Please design the cover that closes the back of a lifting mast between two slots. Heights are from the top of the mast's foot plate, widths from the mast's centre plane.

The mast's back is open to 98 mm on each side. Through the opening pass the two arms of a moving carriage, each at 85 to 91 mm, over nearly the full height. A cable in its clip travels with them, 72.6 mm out at its inner side. A web joins the arms inside the mast, and the carriage's body joins them 47 mm behind the mast's rear face, so they ring the cover. With the carriage at its lowest, its body reaches up to 441 mm. The cover must leave all of these free and shield the chain inside as far as they allow.

It can be held only at the ends: on two tabs at 20 mm height and on the mast's cap at 2,299 mm, both with M6 threads 38 mm to either side, their faces 2.5 mm inside the mast's rear face. The cap's top is at 2,313 mm, and its flange hangs down 25 mm behind the cover. Somebody may lean on the middle with 100 N. Fitters take it off to reach the chain. 200 a year, indoors.

The cover spans 2,279 mm between its screws, so stiffness decides the shape. A flat 1.5 mm sheet would flap. I fold both edges in by 36 mm, which makes a channel with about 32,000 mm⁴ against 37 for the flat strip. A 100 N push at mid-height then bends it by 3.6 mm.

It is 132 mm wide outside. That leaves 19 mm to the carriage's arms and 6.6 mm to the cable's clip. The flanges point into the mast, so the outside is smooth and no edge faces the operator.

At the top the flanges are cut away over 28 mm, because the cap's flange sits there. The lower edge stands 1 mm off the foot plate. Four 6.6 mm holes take M6 screws from outside, so one key frees the cover. It can't be pulled straight off, because the carriage rings it. Fitters raise the carriage to take out the lower screws, lower it fully and take out the upper ones. Then they draw the cover back 35 to 45 mm, clear of the cap, and lift it 450 mm, over the carriage. That needs 450 mm free above the mast.

DC01 sheet folds cleanly, and powder coat protects it.

CAD program (CadQuery, mm):

```python
"""Mast cover. x runs rearward, y to the right from the mast's centre plane, z up from the floor: the top of the mast's foot plate is at z = 290."""

import cadquery as cq

SIDES = (-1, 1)  # left, right
CLEAR = {3: 3.4, 4: 4.5, 5: 5.5, 6: 6.6, 8: 9, 10: 11}  # ISO 273 medium

DECK = 280
TAB_EYE = 20
MAST_REAR = 100
MAST_T = 2.5
FOOT_T = 10
MAST_TOP = 2603
FOOT = DECK + FOOT_T
CAP_Z = MAST_TOP - 14
BACK_Y, BACK_T, BACK_DEEP = 66, 1.5, 36
BACK_X = MAST_REAR - MAST_T
BACK_SCREWS = [(s * 38, z) for z in (CAP_Z, FOOT + TAB_EYE) for s in SIDES]  # y, z

x = BACK_X + BACK_T
cover = (
    cq.Workplane("XY", origin=(x - BACK_DEEP, 0, FOOT + 1))
    .box(BACK_DEEP, 2 * BACK_Y, MAST_TOP - FOOT - 1, centered=(False, True, False))
    .edges("|Z and >X")
    .fillet(2 * BACK_T)
    .faces("<X or <Z or >Z")
    .shell(-BACK_T)
)

for s in SIDES:  # the flanges stop under the cap
    cover = cover.cut(
        cq.Workplane("XY", origin=(x - BACK_DEEP, s * (BACK_Y - BACK_T), MAST_TOP - 28))
        .box(BACK_DEEP, 2 * BACK_T, 28, centered=(False, True, False))
    )

cover = cover.cut(
    cq.Workplane("YZ", origin=(BACK_X, 0, 0))
    .pushPoints(BACK_SCREWS)
    .circle(CLEAR[6] / 2)
    .extrude(BACK_T)
)

result = cover
```
